- End cap for an amplifier's front panel: it hides the panel's sawn right end.
- Measure x from the middle of the case, y rearward from the panel's face, z from the shelf, in mm.
- Panel: ends at x=214.3 and runs from z=19 to 162. Its front edges are bevelled at 45°, 1 at the top and 0.6 at the bottom. A groove 2.5 deep crosses its face, from z=66 to 71.5 at the surface and 67 to 70.5 at the bottom. Behind the face, a rib fills y=15.5 to 20 above z=144.
- Chassis face at y=20: M3 threads at x=205, z=29.5, 84 and 136; a 3.2 hole at (198,29.5) and an upright 3.2 × 4.2 slot at (198,136).
- Top cover: starts at y=20.3, outer face x=217.
- Part of a mains product's enclosure, so flame class V-0. Hands press on it when the case is lifted.
- 20,000 a year.

What shows is a thin wall that continues the panel's outline, groove included. Moulded in ABS V0, it gets the groove and both bevelled edges from the tool. The bottom bevel lies on the panel's line, from z=19.6 at the face to y=0.43 at the drafted underside. A square corner would stand 0.3 proud of the panel's bevel.

The wall is 20 deep and 2.2 thick at the chassis. A draft of 0.5° thins it to about 1.85 at the front. It stands clear of the panel's end by 0.5 at the chassis and 0.67 at the front, so the sawn length may vary a little.

Ears 2 thick lie flat on the chassis, behind the panel's face, and the top one ends 3 below the panel's rib. Their 3.8 holes leave the M3 screws loose, so the screws only clamp.

Two 3 mm pegs set the position. The lower one fits the round hole; the upper one fits the slot, which lets the moulding's length vary. Their tips are chamfered to find the holes.

CAD program (CadQuery, mm):

```python
"""Right plate, drawn lying on the chassis face: x is the brief's x, y is its z, and z runs forward from the chassis (20 - its y)."""

import cadquery as cq

WIDTH = 434
TOP = 162
LOW = 19
FRONT = 20
GROOVE = [(0, 71.5), (2.5, 70.5), (2.5, 67), (0, 66)]               # y, z
DRAFT = 0.5
EAR_T = 2
PILOT_D, PILOT_DX = 3, 7                                            # pegs that set the plate in the chassis, and their distance from the screws
REACH = 6.2

PLATE_SEATS = [(205, z) for z in (29.5, 84, 136)]                   # x, z
PILOTS = [(x - PILOT_DX, z) for x, z in PLATE_SEATS[::2]]


def block(size, z0, z1, at=(0, 0), r=0.5, draft=DRAFT):
    """A drafted block with round corners, of that size at z0."""
    return (
        cq.Workplane("XY", origin=(at[0], at[1], z0))
        .rect(*size)
        .extrude(z1 - z0, taper=draft)
        .edges()
        .filter(lambda edge: edge.BoundingBox().zlen > 1)
        .fillet(r)
    )


def lugs(points):
    """Flat lugs on the chassis, each from its screw or peg toward the piece that it holds."""
    return (
        cq.Workplane("XY")
        .pushPoints([(x + REACH / 2, z) for x, z in points])
        .rect(REACH + 10, 10)
        .extrude(EAR_T)
        .edges("|Z")
        .fillet(1)
    )


screw_holes = cq.Workplane("XY").pushPoints(PLATE_SEATS).circle(1.9).extrude(EAR_T)
pegs = (
    cq.Workplane("XY")
    .pushPoints(PILOTS)
    .circle(PILOT_D / 2)
    .extrude(-2)
    .faces("<Z")
    .chamfer(0.5)
)
ears = lugs(PLATE_SEATS).union(lugs(PILOTS)).cut(screw_holes).union(pegs)

groove = (
    cq.Workplane("YZ")
    .polyline([(z, FRONT - y) for y, z in GROOVE])
    .close()
    .extrude(WIDTH)
)
top_bevel = (
    cq.Workplane("YZ")
    .polyline([(TOP, FRONT - 1.2), (TOP, FRONT), (TOP - 1.2, FRONT)])
    .close()
    .extrude(WIDTH)
)

bottom_bevel = (       # on the panel's line
    cq.Workplane("YZ")
    .polyline([(LOW, FRONT - 0.6), (LOW, FRONT), (LOW + 0.6, FRONT)])
    .close()
    .extrude(WIDTH)
)

plate = (
    block((2.2, TOP - LOW), 0, FRONT, (WIDTH / 2 - 1.1, (TOP + LOW) / 2))
    .cut(groove)
    .cut(top_bevel)
    .cut(bottom_bevel)
    .union(ears)
)

result = plate
```
